A lower side cover of a workshop vehicle, about 4 kg, hangs on two supports that stand out from the frame's 5 mm side plate. The plate has a 12.3 mm hole for each. Distances here are from the plate's outer face.

The cover carries a round cup whose flat back must rest at 47 mm. The cup has a 16.5 mm bore that runs from there to 59 mm, where the head of an M10 screw clamps it. The screw's thread occupies 32 to 55 mm. The cover must stay hanging while its screws are out, so that one person can fit it. Expect knocks from trolleys and brake dust. The yearly need is 480.

The support must locate, carry and clamp the cup on one axis, so it is a turned piece, in S235 because it is welded to the frame.

A 12 mm spigot, 4 mm long, centres it in the plate's hole and stays short of the far face. The 20 mm body is 47 mm long, and its shoulder is the cup's seat. Beyond it a 16 mm peg enters the cup's bore with 0.5 mm of play. The cover hangs on this peg before any screw is in.

The peg is 11 mm long in a 12 mm bore. That last millimetre matters: if the peg reached the screw's head, the head would clamp on it and leave the cup loose. A 1 mm chamfer helps the cup find it.

The M10 thread is 31 mm deep from the peg's end, so it reaches to 27 mm from the plate, 5 mm beyond the screw's tip. The root, where a knock bends the post most, stays solid.

The model, in CadQuery:

```python
"""Latch post."""

import cadquery as cq

HALF_WIDTH = 427
LATCH_DEPTH = 20
LATCH_PEG = (16, 11)
FRAME_X = 360
SIDE_T = 5
POST_D, POST_SPIGOT = 20, 12
PITCH = {3: 0.5, 4: 0.7, 5: 0.8, 6: 1, 8: 1.25, 10: 1.5, 12: 1.75}
TAP_DRILL = {3: 2.5, 4: 3.3, 5: 4.2, 6: 5, 8: 6.8, 10: 8.5, 12: 10.2}
DRILL_POINT = 0.3


def tapped(m, z, depth):
    """Threaded hole from the face at z, blind to depth. Threads are plain, at their major diameter."""
    r, core = m / 2, TAP_DRILL[m] / 2
    deep = depth + 3 * PITCH[m]
    return (
        cq.Workplane("XZ", origin=(0, 0, z))
        .polyline([
            (0, 1),
            (r, 1),
            (r, -depth),
            (core, -depth),
            (core, -deep),
            (0, -deep - 2 * core * DRILL_POINT),
        ])
        .close()
        .revolve(360, (0, 0, 0), (0, 1, 0))
    )


def post(x, m, peg):
    """Post that stands on a side plate and reaches out to x; on its peg a cover hangs while its screws are out."""
    length = round(x - FRAME_X, 1)
    top = length + peg[1]
    return (
        cq.Workplane("XY")
        .circle(POST_D / 2)
        .extrude(length)
        .faces(">Z")
        .chamfer(0.3)
        .faces(">Z")
        .workplane()
        .circle(peg[0] / 2)
        .extrude(peg[1])
        .faces(">Z")
        .chamfer(1)
        .faces("<Z")
        .workplane()
        .circle(POST_SPIGOT / 2)
        .extrude(SIDE_T - 1)
        .faces("<Z")
        .chamfer(0.5)
        .cut(tapped(m, top, 20 + top - length))
    )


result = post(HALF_WIDTH - LATCH_DEPTH, 10, LATCH_PEG)
```
